In a cart-lifting vehicle, four of these hold the bronze bushes in which the lift's posts slide. Heights count from the top of the base plate, where each stands over a 32 mm seat 4.5 mm deep and has three M5 cap screws on a 47 mm circle. The bush is 26 mm outside, plus 0.07 mm for its press fit, and 40 mm long. The 20 mm post has a 25 mm collar at its foot, whose top reaches 63 mm at full lift; the moving carrier's underside comes down to 105 mm. This part must stop both movements about 1 mm beyond those points. If the drive runs on, 7 kN is shared by four. Braking puts some 95 N sideways on each post. We need 1,600 a year; they work dry, indoors.

Both stops can come from lengths alone. The housing is 104 mm high, so the carrier lands on its rim 1 mm below its normal travel. The 40 mm bush sits flush at the top and ends at 64 mm, where the post's collar meets it 1 mm above the normal travel. The collar pushes the bush towards the open top, so only the press fit holds it there: 0.07 mm gives about 30 MPa on 3,270 mm², and at a friction of 0.1 that holds 9.8 kN against 7 / 4 = 1.75 kN.

Everything is round about one axis, so I turn it from 6061 bar. The 26 mm bore runs right through: the bush is pressed into its top, and the 25 mm collar travels in the rest. A spigot of 31.96 mm, 4 mm long, centres the housing in the base.

The barrel is 36 mm across. That leaves 1.2 mm beside the M5 heads and gives the rim about 390 mm² for a hard landing: 7,000 / 4 / 390 = 4.5 MPa. The 58 mm flange is 7 mm thick and holds the screw heads fully.

The part in CadQuery (millimetres):

```python
"""Guide housing."""

import cadquery as cq

CLEAR = {3: 3.4, 4: 4.5, 5: 5.5, 6: 6.6, 8: 9}
GUIDE_PCD = 47
GUIDE_H = 104
GUIDE_BUSH = (26, 40)

bore = GUIDE_BUSH[0] / 2
result = (
    cq.Workplane("XZ")
    .polyline([
        (bore, -4), (15.5, -4), (15.98, -3.5), (15.98, 0), (29, 0), (29, 6.5), (28.5, 7), (18, 7),
        (18, GUIDE_H - 0.5), (17.5, GUIDE_H), (bore + 0.5, GUIDE_H), (bore, GUIDE_H - 0.5),
    ])
    .close()
    .revolve(360, (0, 0, 0), (0, 1, 0))
    .copyWorkplane(cq.Workplane("XY", origin=(0, 0, 7)))
    .polarArray(GUIDE_PCD / 2, 60, 360, 3)
    .hole(CLEAR[5])
)
```
